This part joins a folding rotor arm to the moulded frame of a spraying drone. Datum: the arm's axis at the hinge; x runs outward along the arm, y toward the hinge pin, z is vertical.

- Frame seat at x = -7 mm. Four M5 threads at y = -26.5 and 14.2, z = ±16.3 mm sit in 8.5 mm spigots that stand 1.5 mm proud.
- Hinge pin: 6 mm, upright at x = 0, y = 27 mm. The arm's barrel on it is 25 mm long over its bush flanges.
- The open arm is a 40 mm tube along x. It carries half of an M48 x 2 thread on its pin side; this part carries the other half.
- A lock sleeve threaded from x = 15 to 39 mm runs over both. Its cone closes on a taper from 48 mm at x = 46 to 43 mm at x = 52.
- Leads pass through in a 25 mm liner with a 28 x 1.5 mm collar.
- Peak lift is 210 N, 565 mm out.
- Outdoors, with crop chemicals; 6,000 a year.

At the seat, the lift makes 210 N x 572 mm = 120 N·m. Screws 32.6 mm apart in height turn that into about 1.8 kN each, which wants a metal plate. I die-cast it in A380, since plate, half shell and hinge lugs would waste most of a milled block. The casting leaves stock for turning the thread and milling between the lugs. A380 holds over 3% copper and pits under crop chemicals, so the machined part gets a conversion coat all over, and paint wherever nothing fits or turns.

- The plate is 52.5 x 45 x 9 mm, with countersunk holes so that the heads clear the arm.
- One spigot recess fits closely and a second is a slot that fixes the angle. The other two are 0.6 mm wide of their spigots, so casting scatter cannot jam them.
- The half shell is bored 40.06 mm for the tube and is 4 mm thick to the thread's crest.
- The lugs are 9.7 mm thick and 25.2 mm apart, which gives the barrel 0.2 mm of play. An M3 thread in each takes a screw that keeps the pin.

The part in FreeCAD (millimetres):

```python
"""Hinge root."""

from math import radians, sqrt, tan

import FreeCAD as App
import Part
from FreeCAD import Vector

DRAFT = 1
CLEAR = {3: 3.4, 4: 4.5, 5: 5.5, 6: 6.6}  # ISO 273 clearance holes
PIN_OFFSET = 27
ROOT_BACK, ROOT_FACE, ROOT_FAR, ROOT_NEAR, ROOT_HALF = -7, 2, -32.5, 20, 22.5
ROOT_SCREWS = [(y, z) for y in (-26.5, 14.2) for z in (-16.3, 16.3)]
WAY_D = 25
WAY_COLLAR = (28, 1.5)
SPIGOT_D = 8.5
SPIGOT_SEAT = 1.5
SPIGOT_PLAY = (0.1, 0.6)
KNUCKLE_R = 6.5
KNUCKLE_HALF = 22.3
LUG_IN = 12.6
PIVOT_D = 6
PIVOT_SCREW_Z = 17.5
LOCK_D = 48
CRADLE_BORE, CRADLE_THREAD_END, CRADLE_END, CRADLE_TIP_D = 40.06, 46, 52, 43
ROOT_COLLAR = 11.5
COLLAR_D = 49.6


def rod(start, way, d, length, draft=0):
    """A round bar or hole; with draft it narrows on its way."""
    if draft:
        return Part.makeCone(d / 2, d / 2 - length * tan(radians(draft)), length, Vector(*start), Vector(*way))
    return Part.makeCylinder(d / 2, length, Vector(*start), Vector(*way))


def block(x0, x1, y0, y1, z0, z1):
    return Part.makeBox(x1 - x0, y1 - y0, z1 - z0, Vector(x0, y0, z0))


def line(a, b):
    return Part.LineSegment(a, b).toShape()


def arc(a, b, c):
    return Part.Arc(a, b, c).toShape()


def prism(points, way):
    return Part.Face(Part.makePolygon(points + points[:1])).extrude(way)


def turned(profile):
    """The (radius, x) profile revolved about the X axis."""
    points = [Vector(x, r, 0) for r, x in profile]
    face = Part.Face(Part.makePolygon(points + points[:1]))
    return face.revolve(Vector(0, 0, 0), Vector(1, 0, 0), 360)


def far_side(x, y, slope):
    """The space on the side away from the pin of a sloping plane through (x, y)."""
    x0, x1 = -20, 70
    return prism([Vector(x0, -50, -50), Vector(x1, -50, -50),
                  Vector(x1, y - slope * (x1 - x), -50), Vector(x0, y - slope * (x0 - x), -50)], Vector(0, 0, 100))


def countersink(at, d):
    """A through hole for an ISO 10642 head, entering at the point."""
    hole = turned([(0, 0), (1.12 * d, 0), (CLEAR[d] / 2, CLEAR[d] / 2 - 1.12 * d), (CLEAR[d] / 2, -12), (0, -12)])
    return hole.translated(Vector(*at))


def root_knuckle():
    """The hinge's eye and the bar that carries it, solid over its height and drafted both ways from the pin."""
    face = ROOT_FACE - 0.2
    z = -KNUCKLE_HALF
    a = Vector(-KNUCKLE_R, PIN_OFFSET, z)
    b = Vector(-KNUCKLE_R, ROOT_NEAR - 1, z)
    c = Vector(face, ROOT_NEAR - 1, z)
    d = Vector(face, PIN_OFFSET - sqrt(KNUCKLE_R ** 2 - face ** 2), z)
    top = Vector(0, PIN_OFFSET + KNUCKLE_R, z)
    outline = Part.Wire([line(a, b), line(b, c), line(c, d), arc(d, top, a)])
    eye = Part.Face(outline).extrude(Vector(0, 0, 2 * KNUCKLE_HALF))
    side = 10
    low = KNUCKLE_HALF - side * tan(radians(DRAFT))
    drafted = prism([Vector(-side, 0, -low), Vector(0, 0, -KNUCKLE_HALF), Vector(side, 0, -low),
                     Vector(side, 0, low), Vector(0, 0, KNUCKLE_HALF), Vector(-side, 0, low)], Vector(0, 50, 0))
    return eye.common(drafted)


ROOT_GAPS = [(-LUG_IN, LUG_IN)]


def knuckle_gaps(spans):
    return [block(-12, 12, ROOT_NEAR, 40, *span) for span in spans]


def root_plate():
    def outline(x, inset):
        far, near, half, r = ROOT_FAR + inset, ROOT_NEAR - inset, ROOT_HALF - inset, 4 - inset
        m = r * (1 - sqrt(0.5))
        a, b = Vector(x, near, -half), Vector(x, near, half)
        c, d = Vector(x, far + r, half), Vector(x, far, half - r)
        e, f = Vector(x, far, r - half), Vector(x, far + r, -half)
        return Part.Wire([line(a, b), line(b, c), arc(c, Vector(x, far + m, half - m), d),
                          line(d, e), arc(e, Vector(x, far + m, m - half), f), line(f, a)])

    inset = (ROOT_FACE - ROOT_BACK) * tan(radians(DRAFT))
    return Part.makeLoft([outline(ROOT_BACK, 0), outline(ROOT_FACE, inset)], True, True)


def root_pocket():
    """Hollows the back of the plate behind the cradle."""
    ring = turned([(16, ROOT_BACK), (23, ROOT_BACK), (22.6, ROOT_BACK + 4), (16.4, ROOT_BACK + 4)])
    return ring.common(far_side(ROOT_BACK, 2, 0.1))


def root_seats():
    """Recesses in the plate's back for the liner's collar and the spigots at the frame's seat: one locates the root, a slot clocks it and two are clear"""
    pilot, clocking, *others = ROOT_SCREWS
    close, wide = (SPIGOT_D + play for play in SPIGOT_PLAY)

    def outline(x, r):
        y, z = clocking
        s = (wide + 0.4 - close) / 2
        a, b = Vector(x, y - r, z - s), Vector(x, y - r, z + s)
        c, d = Vector(x, y + r, z + s), Vector(x, y + r, z - s)
        return Part.Wire([line(a, b), arc(b, Vector(x, y, z + s + r), c),
                          line(c, d), arc(d, Vector(x, y, z - s - r), a)])

    slot = Part.makeLoft([outline(ROOT_BACK, close / 2),
                          outline(ROOT_BACK + SPIGOT_SEAT, close / 2 - SPIGOT_SEAT * tan(radians(DRAFT)))], True, True)
    seats = [(*pilot, close, SPIGOT_SEAT), *((*at, wide, SPIGOT_SEAT) for at in others), (0, 0, WAY_COLLAR[0] + 0.2, WAY_COLLAR[1])]
    return [slot, *(rod((ROOT_BACK, y, z), (1, 0, 0), d, deep, DRAFT) for y, z, d, deep in seats)]


def cradle():
    """The threaded half shell that the tube lies in, on the side away from the pin."""
    bore, collar, outside = CRADLE_BORE / 2, COLLAR_D / 2, LOCK_D / 2
    shell = turned([(bore, ROOT_BACK), (collar + 0.1, ROOT_BACK), (collar - 0.1, ROOT_COLLAR), (outside, ROOT_COLLAR),
                    (outside, CRADLE_THREAD_END),
                    (CRADLE_TIP_D / 2, CRADLE_END), (bore, CRADLE_END)])
    return shell.common(far_side(ROOT_FACE, 0, tan(radians(DRAFT))))


def root_way():
    return rod((ROOT_BACK, 0, 0), (1, 0, 0), WAY_D, ROOT_FACE - ROOT_BACK, -2 * DRAFT)


root = root_plate().multiFuse([cradle(), root_knuckle()]).removeSplitter()
for tool in [*knuckle_gaps(ROOT_GAPS), root_way(), root_pocket(), *root_seats()]:
    root = root.cut(tool)
root = root.cut(rod((0, PIN_OFFSET, -ROOT_HALF), (0, 0, 1), PIVOT_D + 0.02, 2 * ROOT_HALF))
for z in (-PIVOT_SCREW_Z, PIVOT_SCREW_Z):
    root = root.cut(rod((0, PIN_OFFSET, z), (0, 1, 0), 3, KNUCKLE_R + 1))
for y, z in ROOT_SCREWS:
    root = root.cut(countersink((ROOT_FACE, y, z), 5))

result = root.removeSplitter()
Part.show(result)
```
